Insulating case for a thyristor module, 50,000 a year. Datum: module centre on the sink, x lengthwise.

- Outline 94 × 34. Copper base 92 × 32, top at z 3.1.
- Steel bushes at x ±40: 10.4 diameter, 11.6 head from z 5 to 6.5. Screws go in from above.
- Terminal strips 13 × 1.2 rise at x ±29.3 and at y 11.4, then fold over M6 nuts at x 0 and ±23. Lug undersides z 28.3; nuts 10 across flats, 5.2 high, tightened to 5 N m. Screw tips reach z 20.5.
- Lugs are 9.7 apart; surface path 11 or more.
- Tabs 0.8 × 2.8 at x −40.7 and −35.7, y ±11.8, tips z 29.5. Plug noses 9 × 5.5, 8 deep.
- Gel to z 15, then resin to z 18.5, poured from above. Resin must spare 800 mm² of gel, vented, mostly over the chips (x ±17, y −14 to 6).
- Mould without side actions.

Every opening faces up or down, so a two-part mould forms the case in glass-filled flame-retardant PBT, with the bushes moulded in.

Three decks stand 2 mm above the corner towers. Grooves 2.6 mm wide part them and stretch the 9.7 mm between lugs to 13 mm of surface. Deep recesses between the towers admit the fixing screws.

Hexagon pockets, 10.3 mm across flats, stop the nuts turning but let them float. A 6.6 mm port under each clears the screw's tip and serves for pouring. The terminal slots are 1.6 × 13.6 mm, with funnels below that find the upright strips.

The plug pockets are 10 × 6.4 mm and leave 10 mm of tab free. Their floors dip 1 mm into the resin, which seals the tabs.

Inside, a dam dips 1 mm into the gel round a 35 × 21 mm well. A baffle shuts the resin out of each of the two towers away from the tabs, which breathe through 1.2 mm holes. A rebate takes the base and an adhesive bead.

The part in CadQuery (millimetres):

```python
"""Housing."""

from math import cos, radians, tan

import cadquery as cq

LENGTH, WIDTH, HEIGHT = 94, 34, 29.5
FIXING_X = 40
TERMINAL_PITCH = 23
LUG_T = 1.2
MIDDLE_REACH = 12
END_REACH = 6.9
NUT_T = 5.2
BASE_L, BASE_W, BASE_T, BASE_R = 92, 32, 3, 1.5  # inside the housing's skirt
BOW = 0.1
BASE_Z = BASE_T + BOW  # its top, at the screws
DRAFT, CORNER_R, TOWER_R, EDGE_R, PLAY, SKIRT_Z = 1, 1.8, 1.2, 0.4, 0.15, 0.5
DECK_H, DECK_END_SLOPE, DECK_SIDE_SLOPE = 2, 0.7, 1.4
DECK_L = 62.6
GROOVE_X, GROOVE_W, GROOVE_SLOPE = 10, 2.6, 0.2
RECESS_X, RECESS_W, RECESS_Z = 32.5, 14.8, 6
POCKET_X, TOWER_Y, POCKET_L, POCKET_W = -38.2, 11.8, 10, 6.4
VENT_X, VENT_D, SLOT_L, SLOT_W, NUT_MOUTH_AF = 40.5, 1.2, 13.6, 1.6, 12
WALL, SIDE_WALL, THIN_WALL, RECESS_WALL, INSIDE_R = 2, 2.4, 1.5, 1.1, 1
POCKET_DEPTH, POCKET_FLOOR = 6.8, 2  # the floor dips into the epoxy cap, which seals the tabs off
CORE_W, MIDDLE_CORE_L, SIDE_CORE_X, SIDE_CORE_L, CORE_DRAFT = 27, 12.5, 20.8, 16, 5
NUT_POCKET_AF, NUT_FLOAT, NUT_LEAD, NUT_LEAD_ANGLE, NUT_WINDOW = 10.3, 0.2, 0.9, 45, 5.8
SLOT_LEAD, SLOT_LEAD_H, SLOT_LEAD_ANGLE = 0.6, 1.3, 30
REBATE_PLAY, BEAD = 0.2, 0.1  # filled by the rim's adhesive: the housing stands on its bushes
PORT_D = 6.6  # under each nut: the fills go in here (epoxy at the two ends only), and a screw may enter 10.5
GEL_Z = 15
BAFFLE_X, BAFFLE_DIP = 33.5, 2  # keeps the epoxy out of the far towers, where the gel breathes
WELL_L, WELL_Y, WELL_DIP = 38, 8, 1  # a dam keeps the epoxy off the gel over the chips, which breathes through the middle port
LEDGE_Z = BASE_Z + BEAD
DECK_Z = HEIGHT - LUG_T
TOWER_Z = DECK_Z - DECK_H
POCKET_Z = TOWER_Z - POCKET_DEPTH
NUT_Z = DECK_Z - NUT_FLOAT - NUT_T
BUSH_HEAD_D = 11.6
BUSH_TOP = 6.5
BUSH_HEAD_T, BUSH_BODY_D = 1.5, 10.4  # its foot puts the screw's 5 kN on 53 mm2 of the base
TAB_W = 2.8
TAB_T = 0.8
TAB_PITCH = 5
TAB_LEAD = 0.7
GATE_TAB_X, CATHODE_TAB_X = POCKET_X - TAB_PITCH / 2, POCKET_X + TAB_PITCH / 2
SCREWS = [(x, 0) for x in (-TERMINAL_PITCH, 0, TERMINAL_PITCH)]
FIXINGS = [(-FIXING_X, 0), (FIXING_X, 0)]
POCKETS = [(POCKET_X, -TOWER_Y), (POCKET_X, TOWER_Y)]
TAB_PLACES = [(x, y) for y in (-TOWER_Y, TOWER_Y) for x in (GATE_TAB_X, CATHODE_TAB_X)]
VENTS = [(VENT_X, -TOWER_Y), (VENT_X, TOWER_Y)]
ENDS = [(-LENGTH / 2, 0), (LENGTH / 2, 0)]
SIDE_CORES = [(-SIDE_CORE_X, 0), (SIDE_CORE_X, 0)]
RECESS_L = LENGTH - 2 * RECESS_X
END_SLOT_X = TERMINAL_PITCH + END_REACH - LUG_T / 2
END_SLOTS = [(-END_SLOT_X, 0), (END_SLOT_X, 0)]
SLOTS = [cq.Location((0, 0, 0), (0, 0, 1), turn) * cq.Location((x, 0, 0))
         for turn, x in ((0, END_SLOT_X), (180, END_SLOT_X), (90, MIDDLE_REACH - LUG_T / 2))]
SLOT_MOUTHS = [slot * cq.Location((0, 0, z))
               for slot, z in zip(SLOTS, (NUT_Z - THIN_WALL, NUT_Z - THIN_WALL, TOWER_Z - WALL))]


def level(z):
    return cq.Workplane("XY", origin=(0, 0, z))


def rounded(length, width, radius, places=((0, 0),)):
    return cq.Sketch().push(places).rect(length, width).reset().vertices().fillet(radius)


def nut_hexagons(z, across_flats):
    """A hexagon round each screw, with flats towards the ends of the housing"""
    plane = cq.Plane(origin=(0, 0, z), xDir=(0, 1, 0), normal=(0, 0, 1))
    return (
        cq.Workplane(plane)
        .pushPoints([(y, x) for x, y in SCREWS])
        .polygon(6, across_flats / cos(radians(30)))
    )


def housing_room():
    """The hollow of the housing, above the baseplate"""
    plan = (
        cq.Sketch()
        .rect(LENGTH - 2 * SIDE_WALL, WIDTH - 2 * SIDE_WALL)
        .push(ENDS)
        .rect(RECESS_L + 2 * RECESS_WALL, RECESS_W + 2 * RECESS_WALL, mode="s")
        .reset()
        .vertices()
        .fillet(1.5 * INSIDE_R)
    )
    room = (
        level(BASE_T)
        .placeSketch(plan)
        .extrude(TOWER_Z - WALL - BASE_T, taper=DRAFT)
        .edges(">Z")
        .fillet(INSIDE_R / 2)
    )
    # Cored under the three decks
    for core in (rounded(MIDDLE_CORE_L, CORE_W, INSIDE_R), rounded(SIDE_CORE_L, CORE_W, INSIDE_R, SIDE_CORES)):
        room = room.union(level(TOWER_Z - WALL).placeSketch(core).extrude(DECK_H, taper=CORE_DRAFT))
    # Bosses round the middle slot, the tab pockets, and the nuts with the end slots
    room = room.cut(
        level(DECK_Z)
        .pushPoints([(0, MIDDLE_REACH - LUG_T / 2)])
        .rect(SLOT_L + 2 * THIN_WALL, SLOT_W + 2 * THIN_WALL)
        .extrude(-(DECK_H + WALL), taper=DRAFT)
    )
    room = room.cut(
        level(TOWER_Z)
        .pushPoints([(x - WALL / 2, y) for x, y in POCKETS])
        .rect(POCKET_L + 2 * THIN_WALL + WALL, POCKET_W + 2 * WALL)
        .extrude(-(POCKET_DEPTH + POCKET_FLOOR), taper=DRAFT)
    )
    room = room.cut(
        nut_hexagons(DECK_Z, NUT_POCKET_AF + 2 * THIN_WALL)
        .extrude(-(DECK_Z - NUT_Z + THIN_WALL), taper=DRAFT)
    )
    room = room.cut(
        level(DECK_Z)
        .pushPoints(END_SLOTS)
        .rect(SLOT_W + 2 * WALL, SLOT_L + 2 * THIN_WALL)
        .extrude(-(DECK_Z - NUT_Z + THIN_WALL), taper=DRAFT)
    )
    # A baffle across each far tower
    room = room.cut(
        level(TOWER_Z)
        .pushPoints([(BAFFLE_X, 0)])
        .rect(THIN_WALL, WIDTH)
        .extrude(-(TOWER_Z - GEL_Z + BAFFLE_DIP), taper=DRAFT)
    )
    # A dam round the gel's well, from the near wall; the cap passes behind it, round the middle terminal's riser
    out_x, out_y, out_r = WELL_L / 2, WELL_Y, INSIDE_R + THIN_WALL
    in_x, in_y, in_r = out_x - THIN_WALL, out_y - THIN_WALL, INSIDE_R
    room = room.cut(
        level(TOWER_Z)
        .moveTo(out_x, -WIDTH / 2)
        .lineTo(out_x, out_y - out_r)
        .tangentArcPoint((out_x - out_r, out_y), relative=False)
        .lineTo(out_r - out_x, out_y)
        .tangentArcPoint((-out_x, out_y - out_r), relative=False)
        .lineTo(-out_x, -WIDTH / 2)
        .lineTo(-in_x, -WIDTH / 2)
        .lineTo(-in_x, in_y - in_r)
        .tangentArcPoint((in_r - in_x, in_y), relative=False)
        .lineTo(in_x - in_r, in_y)
        .tangentArcPoint((in_x, in_y - in_r), relative=False)
        .lineTo(in_x, -WIDTH / 2)
        .close()
        .extrude(-(TOWER_Z - GEL_Z + WELL_DIP), taper=DRAFT)
    )
    # Funnels that lead the tabs into their pockets
    for x, y in TAB_PLACES:
        room = room.union(
            cq.Workplane("XY", origin=(x, y, POCKET_Z - POCKET_FLOOR))
            .rect(TAB_T + 2 * (PLAY + TAB_LEAD), TAB_W + 2 * (PLAY + TAB_LEAD))
            .workplane(offset=POCKET_FLOOR)
            .rect(TAB_T + 2 * PLAY, TAB_W + 2 * PLAY)
            .loft(ruled=True)
        )
    return room


half_top = WIDTH / 2 - (TOWER_Z - SKIRT_Z) * tan(radians(DRAFT))
inner, outer = GROOVE_X - GROOVE_W / 2, GROOVE_X + GROOVE_W / 2
# The middle, with three sloping decks parted by the creepage grooves
across = [(WIDTH / 2, SKIRT_Z), (half_top, TOWER_Z), (half_top - DECK_SIDE_SLOPE, DECK_Z)]
along = [(DECK_L / 2 + DECK_END_SLOPE, 0), (DECK_L / 2, TOWER_Z), (DECK_L / 2 - DECK_END_SLOPE, DECK_Z),
         (outer + GROOVE_SLOPE, DECK_Z), (outer, TOWER_Z), (inner, TOWER_Z), (inner - GROOVE_SLOPE, DECK_Z)]
decks = (
    cq.Workplane("YZ")
    .polyline(across + [(-y, z) for y, z in reversed(across)])
    .close()
    .extrude(DECK_L / 2, both=True)
    .intersect(
        cq.Workplane("XZ")
        .polyline(along + [(-x, z) for x, z in reversed(along)])
        .close()
        .extrude(WIDTH, both=True)
    )
)

housing = (
    level(SKIRT_Z)
    .placeSketch(rounded(LENGTH, WIDTH, CORNER_R))
    .extrude(TOWER_Z - SKIRT_Z, taper=DRAFT)
)
# A screw recess between two towers at each end
housing = housing.cut(
    level(TOWER_Z)
    .placeSketch(rounded(RECESS_L, RECESS_W, CORNER_R, ENDS))
    .extrude(-(TOWER_Z - RECESS_Z), taper=DRAFT)
)
housing = (
    housing.edges()
    .filter(lambda e: e.BoundingBox().zlen > 1
            and abs(e.Center().x) > FIXING_X and abs(e.Center().y) < TOWER_Y)
    .fillet(TOWER_R)
)
housing = housing.edges(">Z").fillet(EDGE_R)
housing = housing.union(decks).cut(housing_room())
# Rebate for the baseplate
housing = housing.cut(
    level(SKIRT_Z)
    .placeSketch(rounded(BASE_L + 2 * REBATE_PLAY, BASE_W + 2 * REBATE_PLAY, BASE_R))
    .extrude(LEDGE_Z - SKIRT_Z, taper=DRAFT)
)
# Moulded round the two bushes
housing = (
    housing.copyWorkplane(level(RECESS_Z))
    .pushPoints(FIXINGS)
    .cboreHole(BUSH_BODY_D, BUSH_HEAD_D, RECESS_Z - BUSH_TOP + BUSH_HEAD_T, RECESS_Z)
)
# The far towers breathe through these
housing = housing.copyWorkplane(level(TOWER_Z)).pushPoints(VENTS).hole(VENT_D, WALL)
housing = housing.cut(
    level(TOWER_Z)
    .pushPoints(POCKETS)
    .rect(POCKET_L, POCKET_W)
    .extrude(-(TOWER_Z - POCKET_Z), taper=DRAFT)
)
# Nut pockets with a lead-in and a port; at the ends five walls hold the nut, and the sixth side opens into the slot
for across_flats, depth, taper in ((NUT_POCKET_AF, DECK_Z - NUT_Z, DRAFT / 2), (NUT_MOUTH_AF, NUT_LEAD, NUT_LEAD_ANGLE)):
    housing = housing.cut(nut_hexagons(DECK_Z, across_flats).extrude(-depth, taper=taper))
housing = housing.cut(
    level(DECK_Z)
    .pushPoints([(LUG_T / 2 - END_SLOT_X, 0), (END_SLOT_X - LUG_T / 2, 0)])
    .rect(SLOT_W, NUT_WINDOW)
    .extrude(-(DECK_Z - NUT_Z), taper=DRAFT / 2)
)
housing = housing.cut(
    level(NUT_Z)
    .pushPoints(SCREWS)
    .circle(PORT_D / 2)
    .extrude(-THIN_WALL, taper=DRAFT)
)
# Slots for the three terminals, bevelled where the lugs fold, with funnels that find the upright lugs
bevel = (
    cq.Workplane("XY")
    .box(LUG_T, SLOT_L - PLAY, LUG_T)
    .rotate((0, 0, 0), (0, 1, 0), 45)
    .translate((-SLOT_W / 2, 0, DECK_Z))
)
terminal_slot = (
    level(DECK_Z)
    .rect(SLOT_W, SLOT_L)
    .extrude(-(DECK_Z - NUT_Z + THIN_WALL), taper=DRAFT / 2)
    .union(bevel)
)
funnel = (
    level(0)
    .rect(SLOT_W + 2 * SLOT_LEAD, SLOT_L + 2 * SLOT_LEAD)
    .extrude(SLOT_LEAD_H, taper=SLOT_LEAD_ANGLE)
)
for slot, mouth in zip(SLOTS, SLOT_MOUTHS):
    housing = housing.cut(terminal_slot.val().moved(slot)).cut(funnel.val().moved(mouth))

result = housing
```
